Bolted to a swinging rocker, this part meets a fixed buffer and ends the swing at 20° each way from the middle. The buffer is a polyurethane sleeve, 24 mm across and 20 mm long round a 14 mm steel pin, and stands 60 mm straight below the pivot; at the stop it presses with 1100 N. The rocker's flat plate has four 5.5 mm holes, at 40 mm either side of the pivot and 44 and 58 mm below it, and only 24 mm lie between that plate and the wall of the body. Four are needed a year, for a machine that runs in dry sand.

One slotted block gives both stops, and its slot is an arc of 60 mm radius about the pivot. The slot is 26 mm wide, so the 24 mm buffer has 1 mm of room all round during the swing. Its round ends have nearly the buffer's radius and cradle it: 1100 N over the 14 mm pin make about 4 MPa in the polyurethane, where a flat face would press along a line.

The slot's centre line runs 19.05° each way. The last 0.95° is the 1 mm gap that closes before contact, which makes 20°.

I mill it from 6061-T6, 20 mm thick, which leaves 4 mm to the body's wall. The outline follows the slot, and about 5 mm of metal or more is left round it. Four blind M5 threads, 14 mm deep, take screws from the plate's far side, so nothing stands out toward the body.

CAD program (OpenSCAD, mm):

```openscad
// Stop block.

$fn = 180;
eps = 0.01;

PITCH = 0.8;  // M5

function corners(dx, dy, x = 0, y = 0) =
    [for (s = [[1, 1], [-1, 1], [-1, -1], [1, -1]]) [x + s[0] * dx / 2, y + s[1] * dy / 2]];

ROCK = 20;
STOP_RADIUS = 60;
BUFFER_D = 24;
STOP_GAP = 1;
STOP_SLOT = BUFFER_D + 2 * STOP_GAP;
STOP_SWING = ROCK - STOP_GAP / STOP_RADIUS * 180 / PI;
STOP_BLOCK_T = 20;
STOP_BLOCK_OUTLINE = [[0, -91, 40], [47, -62, 5], [47, -37, 5], [-47, -37, 5], [-47, -62, 5]];  // x, y, corner radius
STOP_SCREWS = corners(80, 14, 0, -51);
SCREW_D = 5;
SCREW_DEPTH = 14;

function polar(r, a) = r * [cos(a), sin(a)];
function unit(v) = v / norm(v);

function arc(centre, r, from, to) =
    let (n = ceil($fn * abs(to - from) / 360))
    [for (i = [0 : n]) centre + polar(r, from + (to - from) * i / n)];

// Arc that rounds corner p of a convex, counterclockwise outline.
function corner_arc(before, p, after, r) =
    let (
        u = unit(before - p),
        v = unit(after - p),
        half = acos(u * v) / 2,
        centre = p + unit(u + v) * r / sin(half),
        start = p + u * r / tan(half) - centre,
        from = atan2(start[1], start[0])
    )
    arc(centre, r, from, from + 180 - 2 * half);

function xy(p) = [p[0], p[1]];

// A polygon of [x, y, corner radius].
module rounded(points) {
    n = len(points);
    polygon([
        for (i = [0 : n - 1])
            each corner_arc(xy(points[(i + n - 1) % n]), xy(points[i]),
                            xy(points[(i + 1) % n]), points[i][2])
    ]);
}

module slot_arc(radius, swing, width) {
    first = -90 - swing;
    last = -90 + swing;
    polygon(concat(
        arc([0, 0], radius + width / 2, first, last),
        arc(polar(radius, last), width / 2, last, last + 180),
        arc([0, 0], radius - width / 2, last, first),
        arc(polar(radius, first), width / 2, first + 180, first + 360)
    ));
}

module stop_block_outline() {
    difference() {
        rounded(STOP_BLOCK_OUTLINE);
        slot_arc(STOP_RADIUS, STOP_SWING, STOP_SLOT);  // its round ends cradle the buffer
    }
}

// Blind tapped hole, down from z = 0, with the drill's point below the thread.
module tapped_hole(d, depth, pitch) {
    drill_d = d - pitch;
    drill_depth = depth + 3 * pitch;
    rotate_extrude()
        polygon([
            [0, eps],
            [d / 2, eps],
            [d / 2, -depth],
            [drill_d / 2, -depth],
            [drill_d / 2, -drill_depth],
            [0, -drill_depth - 0.3 * drill_d]
        ]);
}

difference() {
    linear_extrude(STOP_BLOCK_T)
        stop_block_outline();
    for (at = STOP_SCREWS)
        translate([at[0], at[1], STOP_BLOCK_T])
            tapped_hole(SCREW_D, SCREW_DEPTH, PITCH);
}
```
